In a small crank press, this piece joins an eccentric shaft to the ram below it and passes on a 3 kN blow 18 times a second. Measured from the eccentric's axis, which circles at 2 mm radius, the ram's pin lies 48 mm below; the upper joint is a needle bearing 32 mm outside and 20 mm wide, greased through the shaft, and the lower one a dry-running bush 18 mm outside and 20 mm long for a 16 mm pin. The ram's fork is 20.2 mm wide and its floor lies 16 mm below the pin's axis, while the frame leaves 66 mm of width round the crank; ten a year are needed.

Both bearings are 20 mm wide, so the link is 20 mm thick and runs in the fork with 0.1 mm at each side. It supports both over their full width. The bush then sees 3,000 / (16 x 20) = 9.4 MPa.

The blow squeezes the metal between the two eyes. Just above the lower bore the link is about 32 mm wide, so the stress is 3,000 / (32 x 20) = 4.7 MPa. Shape follows the bearings more than strength: 7 mm of wall stands round the needle bearing and 5 mm round the bush, with straight tangents between. The lower eye has a 14 mm radius and clears the fork's floor by 2 mm.

I mill it from C45 and blacken it. Both seats are cut in one set-up, because bores out of parallel would load the bearings on their edges. The upper seat is 31.98 mm for a press fit, and both have a 0.5 mm lead-in. The grease comes through the shaft, so the link needs no oil holes.

The model, in CadQuery:

```python
"""Link."""

import math
import cadquery as cq

LEAD_IN = 0.5
PRESS = 0.02
LINK_L = 48
LINK_T = 20
NEEDLES = (25, 32, 20)
WRIST_BUSH = (16, 18, 20)
WRIST_EYE_R = WRIST_BUSH[1] / 2 + 5


def seat(body, points, d):
    """A reamed or bored through hole with its 90 degree lead-in."""
    return body.pushPoints(points).cskHole(d, d + 2 * LEAD_IN, 90)


big, small = NEEDLES[1] / 2 + 7, WRIST_EYE_R
lean = math.asin((big - small) / LINK_L)
big_x, big_z = big * math.cos(lean), -big * math.sin(lean)
small_x, small_z = small * math.cos(lean), -LINK_L - small * math.sin(lean)

link = (
    cq.Workplane("XZ")
    .moveTo(big_x, big_z)
    .threePointArc((0, big), (-big_x, big_z))
    .lineTo(-small_x, small_z)
    .threePointArc((0, -LINK_L - small), (small_x, small_z))
    .close()
    .extrude(LINK_T / 2, both=True)
)

front = cq.Workplane("XZ", origin=(0, -LINK_T / 2, 0))
link = seat(link.copyWorkplane(front), [(0, 0)], NEEDLES[1] - PRESS)
link = seat(link.copyWorkplane(front), [(0, -LINK_L)], WRIST_BUSH[1])

result = link
```
